This part closes the rear of an air cylinder that turns at 4,000 rpm, overhung behind a spindle's bearings. In mm, z runs forward from its joint with the cylinder body.

- Body: 140 outside, bore 114.3; eight M6 on 125, from 22.5°. At radius 63.5: a 5 mm dowel at 45°, a 6 mm air duct at 90°.
- Piston: its hub, 63 to 74 across where it may bear, stops at z 10.
- Air stem: 36 across from z -30 to 0.5, then a head 62×9 with three M5 on 48, from 30°. It goes in from the front, with O-rings at z -26.5 and -7. Release air leaves between them and must reach the duct.
- Standing union: 89 across up to z -37, 72 up to z -32.
- Oily air, 7 bar at most; 7 kN on the joint.
- 40 a year.

Overhung weight loads the bearings, so the cover is turned from 6061 aluminium, which weighs about a third as much as steel, and then balanced. The spigot and the stem's bore come from one chucking, because the stem must run true.

Release air leaves the stem through a 5 mm radial hole at z -16, plugged at the rim. A 4.5 mm drilling leads it forward to an O-ring seat at the body's duct. Where the radial hole meets the bore, a ramped undercut of 38 mm keeps its edge from cutting the stem's O-ring as it passes.

The stem's head lies in a 9.5 mm deep pocket, 0.5 mm below the spigot's end, so the piston stops on the cover and not on the stem. A 91 mm recess at the rear clears the union by 1 mm round its flange and 2 mm endwise.

Eight M6 screws hold the joint: 7,000 / (8 x 20.1) = 44 MPa.

CAD program (CadQuery, mm):

```python
"""Cylinder cover."""

import math
import cadquery as cq

EDGE = 0.5  # broken edge
LEAD = 1  # lead-in
REGISTER = 0.01  # play, on the diameter, of the spigots that centre the turning pieces on each other
HARD_COAT = 0.03
UNDERCUT_DEEP, UNDERCUT_RAMP = 1, 2  # where a seal is pushed past a cross hole
SEAL_RAMP = 3  # length of the lead-ins for seals
DRILL_POINT = 118
TAP_PAST, TAP_ROOM = 2, 3  # pitches by which a thread goes past its screw, and the drill past the thread
PITCH = {4: 0.7, 5: 0.8, 6: 1, 8: 1.25, 10: 1.5, 12: 1.75}
CLEAR = {4: 4.5, 5: 5.5, 6: 6.6, 8: 9, 10: 11, 12: 13.5}
COVER_SCREW = (6, 30)
STEM_SCREW = (5, 12)
REST_PIN_L = 20
REST_PIN_DEEP, REST_PIN_HOLE_D = 12, 5.2  # the dowel's depth in the cylinder body, and the diameter of its hole in the cover
CYLINDER_D = 140
CYLINDER_BORE = 114.3
COVER_T, COVER_BOSS_D, COVER_BOSS_L, COVER_BOSS_R = 24.5, 99, 16, 1.5
COVER_CIRCLE, COVER_SCREWS, COVER_START, COVER_SPOT_D, COVER_SPOT_DEEP = 125, 8, 22.5, 12, 7
COVER_RECESS_D, COVER_RECESS_L, COVER_SPIGOT = 91, 10.5, 10
COVER_SEAL_Z = 5.5
DOWEL_ANGLE = 45  # a spring pin lets the cover on only where the ducts meet
DUCT_R, DUCT_Z, DUCT_D, WALL_DUCT_D = 63.5, -16, 5, 6  # release air runs out through the cover and along the wall
DUCT_PLUG_D, DUCT_PLUG_L, DUCT_PLUG_SUNK = 9, 4, 0.1
DUCT_INSET = 0.75  # the cover's short drilling lies inward of the wall's duct, which leaves a firm floor under the plug
COVER_ORING = (110, 2.65)
DUCT_ORING = (6, 1.5)
GLAND_DEEP = {5.3: 4.55, 2.65: 2.1, 2: 1.6, 1.8: 1.4, 1.5: 1.15}
GLAND_WIDE = {5.3: 6.2, 2.65: 3.6, 2: 2.8, 1.8: 2.5, 1.5: 2}
STEM_HEAD_D = 62
STEM_POCKET_L = 9.5
STEM_CIRCLE = 48
STEM_SCREWS = 3
STEM_START = 30
STEM_GRIP = 3.5
STEM_D = 36


def drilled(d, depth):
    """A blind hole down from z = 0, with the drill's point."""
    point = d / 2 / math.tan(math.radians(DRILL_POINT / 2))
    return (
        cq.Workplane("XZ")
        .polyline([(0, 0), (d / 2, 0), (d / 2, -depth), (0, -depth - point)])
        .close()
        .revolve(360, (0, 0, 0), (0, 1, 0))
    )


def tapped(d, engaged):
    """A blind tapped hole down from z = 0."""
    pitch = PITCH[d]
    thread = cq.Workplane("XY").circle(d / 2).extrude(-(engaged + TAP_PAST * pitch))
    return thread.union(drilled(round(d - pitch, 1), engaged + (TAP_PAST + TAP_ROOM) * pitch))


DOWEL_HOLE_L = REST_PIN_L - REST_PIN_DEEP + LEAD
COVER_SPIGOT_D = CYLINDER_BORE - HARD_COAT - REGISTER

back, pocket = -COVER_T - COVER_BOSS_L, COVER_SPIGOT - STEM_POCKET_L
recess = back + COVER_RECESS_L
stem_r, boss_r, rim_r, spigot_r = STEM_D / 2, COVER_BOSS_D / 2, CYLINDER_D / 2, COVER_SPIGOT_D / 2
head_r = (STEM_HEAD_D + LEAD) / 2
gland_r, gland_half = spigot_r - GLAND_DEEP[COVER_ORING[1]], GLAND_WIDE[COVER_ORING[1]] / 2
undercut_r, undercut_half = stem_r + UNDERCUT_DEEP, WALL_DUCT_D / 2

cover = (
    cq.Workplane("XZ")
    .moveTo(stem_r + EDGE, recess)
    .lineTo(COVER_RECESS_D / 2, recess)
    .lineTo(COVER_RECESS_D / 2, back)
    .lineTo(boss_r - EDGE, back)
    .lineTo(boss_r, back + EDGE)
    .lineTo(boss_r, -COVER_T - COVER_BOSS_R)
    .tangentArcPoint((boss_r + COVER_BOSS_R, -COVER_T), relative=False)
    .lineTo(rim_r - EDGE, -COVER_T)
    .lineTo(rim_r, -COVER_T + EDGE)
    .lineTo(rim_r, -EDGE)
    .lineTo(rim_r - EDGE, 0)
    .lineTo(spigot_r, 0)
    # O-ring groove
    .lineTo(spigot_r, COVER_SEAL_Z - gland_half)
    .lineTo(gland_r, COVER_SEAL_Z - gland_half)
    .lineTo(gland_r, COVER_SEAL_Z + gland_half)
    .lineTo(spigot_r, COVER_SEAL_Z + gland_half)
    .lineTo(spigot_r, COVER_SPIGOT - EDGE)
    .lineTo(spigot_r - EDGE, COVER_SPIGOT)
    # pocket for the stem's head
    .lineTo(head_r, COVER_SPIGOT)
    .lineTo(head_r, pocket)
    .lineTo(stem_r + LEAD, pocket)
    .lineTo(stem_r, pocket - SEAL_RAMP)
    # ramped undercut: it keeps a seal off the cross hole's edge
    .lineTo(stem_r, DUCT_Z + undercut_half + UNDERCUT_RAMP)
    .lineTo(undercut_r, DUCT_Z + undercut_half)
    .lineTo(undercut_r, DUCT_Z - undercut_half)
    .lineTo(stem_r, DUCT_Z - undercut_half - UNDERCUT_RAMP)
    .lineTo(stem_r, recess + EDGE)
    .close()
    .revolve(360, (0, 0, 0), (0, 1, 0))
)

# cover screws, from the back
cover = (
    cover.copyWorkplane(cq.Workplane(cq.Plane((0, 0, -COVER_T), (1, 0, 0), (0, 0, -1))))
    .polarArray(COVER_CIRCLE / 2, COVER_START, 360, COVER_SCREWS)
    .cboreHole(CLEAR[COVER_SCREW[0]], COVER_SPOT_D, COVER_SPOT_DEEP)
)

# release duct: out from the stem, plugged at the rim, then forward through an O-ring into the body's wall
plug_seat = cq.Workplane("XZ", origin=(0, rim_r - DUCT_PLUG_SUNK - DUCT_PLUG_L, DUCT_Z))
cover = (
    cover.cut(plug_seat.circle(DUCT_D / 2).extrude(DUCT_R))
    .cut(plug_seat.circle(DUCT_PLUG_D / 2).extrude(-2 * DUCT_PLUG_L))
    .cut(drilled(DUCT_D - EDGE, -DUCT_Z).translate((0, DUCT_R - DUCT_INSET, 0)))
    .cut(
        cq.Workplane("XY", origin=(0, DUCT_R, 0))
        .circle(DUCT_ORING[0] / 2 + DUCT_ORING[1])
        .extrude(-GLAND_DEEP[DUCT_ORING[1]])
    )
)

dowel_hole = drilled(REST_PIN_HOLE_D, DOWEL_HOLE_L).translate((DUCT_R, 0, 0))
cover = cover.cut(dowel_hole.rotate((0, 0, 0), (0, 0, 1), DOWEL_ANGLE))

stem_hole = tapped(STEM_SCREW[0], STEM_SCREW[1] - STEM_GRIP).val()
cover = cover.cut(
    cq.Workplane("XY", origin=(0, 0, pocket))
    .polarArray(STEM_CIRCLE / 2, STEM_START, 360, STEM_SCREWS)
    .eachpoint(lambda loc: stem_hole.moved(loc))
)

result = cover
```
